The upper arm of a robot is an open aluminium casting, and this part closes it over belts and cables. The cables reach 28.6 mm above the casting's flat rim.

Datum is the centre of the lower round end, radius 75 mm. The upper end, radius 62, is 420 mm along. The sides run through knees at (10, 247) and (-117, 254), across and along, blended 42 mm to each side. Four round bulges of the casting, 26 mm across and centred at (61, 20), (49, 404), (-63, -12) and (-47, 441), stand 2 to 2.5 mm out past this outline at the rim.

M4 threads in the rim: (65, -20), (37, 122), (9, 245), (32, 339), (51, 439), (-49, -47), (-86, 105), (-105, 255), (-78, 357), (-52, 438). Pan heads are 8 mm across.

It is white, gets wiped and knocked, must resist fire, and comes off for service. Casting and cover may be 30 K from the temperature they were fitted at. We need 1,500 a year.

A large curved shell with ten screw points, 1,500 times a year, suits injection moulding. Flame-retardant white ABS takes knocks and needs no paint.

The wall is 2.5 mm. The shell rises from the rim in one arc to a flat top 31.3 mm up, which leaves 28.8 mm inside for the cables. At the rim it meets the casting's outline flush, except at the four bulges, which stand 2 to 2.5 mm out past it.

Each screw sits in a hollow 10.5 mm wide, open to the outside, on a solid seat 3 mm thick. The hollows have 2° of draft, so they leave the mould along the screws.

ABS grows more than aluminium: over 300 mm and 30 K the difference is about 0.6 mm. So only the two middle holes are round and place the cover. The other eight are slots of 6 x 4.8 mm along the arm, with 1 mm free each way. The mould is fed at a short rib beside a middle screw, where the mark stays hidden.

CAD program (CadQuery, mm):

```python
"""Arm 2 cover. The datum on the casting's rim lies at (0, 115, 0): across is -X, along is Z, and the cover rises toward +Y."""

import math
import cadquery as cq

ARM2_LONG = 420
COVER_WALL = 2.5
DRAFT = 2
BEAM_RIM = 115
BEAM_CROWN = 146.3
BEAM_LOW_R, BEAM_HIGH_R, CRANK_FRONT, CRANK_REAR = 75, 62, (-10, 247), (117, 254)
CLEAR = {3: 3.4, 4: 4.5, 5: 5.5}
SCALLOP, SCALLOP_SEAT = 10.5, 3
GATE_AWAY = 9  # from a screw: each cover is fed at the foot of a short rib, so that the vestige hangs free inside the casting's rim
ARM2_SCREWS = [(65, -20, -17), (37, 122, 15), (9, 245, 0), (32, 339, -18), (51, 439, 20), (-49, -47, 224), (-86, 105, 189), (-105, 255, 175), (-78, 357, 163), (-52, 438, 161)]
ARM2_MIDDLE_SCREWS, COVER_SLOT = (2, 7), (6, 4.8)  # the two middle holes place the cover; the others are slots along the arm, for its shrinkage


def slope(degrees):
    return math.tan(math.radians(degrees))


def polar(r, degrees):
    return r * math.cos(math.radians(degrees)), r * math.sin(math.radians(degrees))


def below(y):
    return cq.Workplane("XZ", origin=(0, y, 0)).rect(1400, 1400).extrude(100)


def beam_outline(y, inset):
    """The cranked outline of arm 2: two round ends, and flanks that touch them."""
    front = cq.Vector(CRANK_FRONT[0] + inset, CRANK_FRONT[1])
    rear = cq.Vector(CRANK_REAR[0] - inset, CRANK_REAR[1])

    def touch(point, z, r, way):
        reach = point - cq.Vector(0, z)
        angle = math.degrees(math.atan2(reach.y, reach.x) + way * math.acos(r / reach.Length))
        return cq.Vector(0, z) + cq.Vector(*polar(r, angle))

    def flank(a, knee, b):
        """The ends of the bend at the knee."""
        return knee + (a - knee).normalized() * 42, knee + (b - knee).normalized() * 42

    low, high = BEAM_LOW_R - inset, BEAM_HIGH_R - inset
    a, b = touch(front, 0, low, 1), touch(rear, 0, low, -1)
    c, d = touch(rear, ARM2_LONG, high, 1), touch(front, ARM2_LONG, high, -1)
    rear_in, rear_out = flank(b, rear, c)
    front_in, front_out = flank(d, front, a)
    return (
        cq.Workplane("XZ", origin=(0, y, 0))
        .moveTo(a.x, a.y)
        .threePointArc((0, -low), b)
        .lineTo(rear_in.x, rear_in.y)
        .tangentArcPoint(rear_out, relative=False)
        .lineTo(c.x, c.y)
        .threePointArc((0, ARM2_LONG + high), d)
        .lineTo(front_in.x, front_in.y)
        .tangentArcPoint(front_out, relative=False)
        .close()
        .val()
    )


def beam_crown(wall=0):
    """The cover of arm 2 rises from the rim in one arc to its flat top."""
    first, last, wide = 14, 86, 38
    rise = math.sin(math.radians(last)) - math.sin(math.radians(first))
    run = math.cos(math.radians(first)) - math.cos(math.radians(last))
    wires = []
    for k in range(-1, 7):
        c, s = polar(1, first + (last - first) * k / 6)
        wires.append(beam_outline(BEAM_RIM + (BEAM_CROWN - BEAM_RIM) * (s - math.sin(math.radians(first))) / rise - wall * s,
                                  wide * (math.cos(math.radians(first)) - c) / run + wall * c))
    return cq.Workplane(obj=cq.Solid.makeLoft(wires))


def tongue(screw, z, r, length, flat, away=0):
    """A round-nosed outline at height z over the rim; x points out of the cover, and the nose lies at -r."""
    u, v, way = screw
    c, s = polar(1, way)
    plane = cq.Plane(origin=(-(u - away * c), BEAM_RIM + z, v - away * s), xDir=(-c, 0, s), normal=(0, 1, 0))
    mid = flat + (r - flat) * math.sqrt(0.5)
    return (
        cq.Workplane(plane)
        .moveTo(-r, -flat)
        .threePointArc((-mid, -mid), (-flat, -r))
        .lineTo(length, -r)
        .lineTo(length, r)
        .lineTo(-flat, r)
        .threePointArc((-mid, mid), (-r, flat))
        .close()
        .val()
    )


def scallops(grow=0):
    """The hollows for the screw heads, or with grow the walls round them."""
    low, high, out = -1 if grow else SCALLOP_SEAT, 62, []
    for screw in ARM2_SCREWS:
        wires = [tongue(screw, z, SCALLOP / 2 + grow + (z - SCALLOP_SEAT) * slope(DRAFT), 30, 0.3) for z in (low, high)]
        out.append(cq.Solid.makeLoft(wires, True))
    return cq.Compound.makeCompound(out)


def gate_rib():
    screw = ARM2_SCREWS[ARM2_MIDDLE_SCREWS[1]]
    wires = [tongue(screw, z, COVER_WALL / 2 + z * slope(1), 4, 0.2, GATE_AWAY) for z in (-1, 62)]
    return cq.Workplane(obj=cq.Solid.makeLoft(wires, True))


def meets_crown(edge):
    """True for the edges where the walls round the screws run into the crown, not for the upright ones."""
    p = edge.Center()
    near = min(math.hypot(p.x + u, p.z - v) for u, v, way in ARM2_SCREWS) < 12
    return near and p.y > BEAM_RIM and abs(edge.tangentAt(0.5).y) < 0.99


def cover_room():
    return (
        beam_crown(COVER_WALL)
        .cut(below(BEAM_RIM - 0.5))
        .cut(scallops(COVER_WALL - 0.5))
        .edges()
        .filter(meets_crown)
        .fillet(COVER_WALL / 2)
        .cut(gate_rib())
    )


def cover_holes(top=SCALLOP_SEAT + 1):
    plane = cq.Plane(origin=(0, BEAM_RIM - 1, 0), xDir=(-1, 0, 0), normal=(0, 1, 0))
    middle = [ARM2_SCREWS[k][:2] for k in ARM2_MIDDLE_SCREWS]
    slotted = [screw[:2] for k, screw in enumerate(ARM2_SCREWS) if k not in ARM2_MIDDLE_SCREWS]
    rounds = cq.Workplane(plane).pushPoints(middle).circle(CLEAR[4] / 2).extrude(top + 1)
    slots = cq.Workplane(plane).pushPoints(slotted).slot2D(*COVER_SLOT, 90).extrude(top + 1)
    return rounds.union(slots)


result = (
    beam_crown()
    .cut(below(BEAM_RIM))
    .cut(scallops())
    .cut(cover_room())
    .cut(cover_holes())
)
```
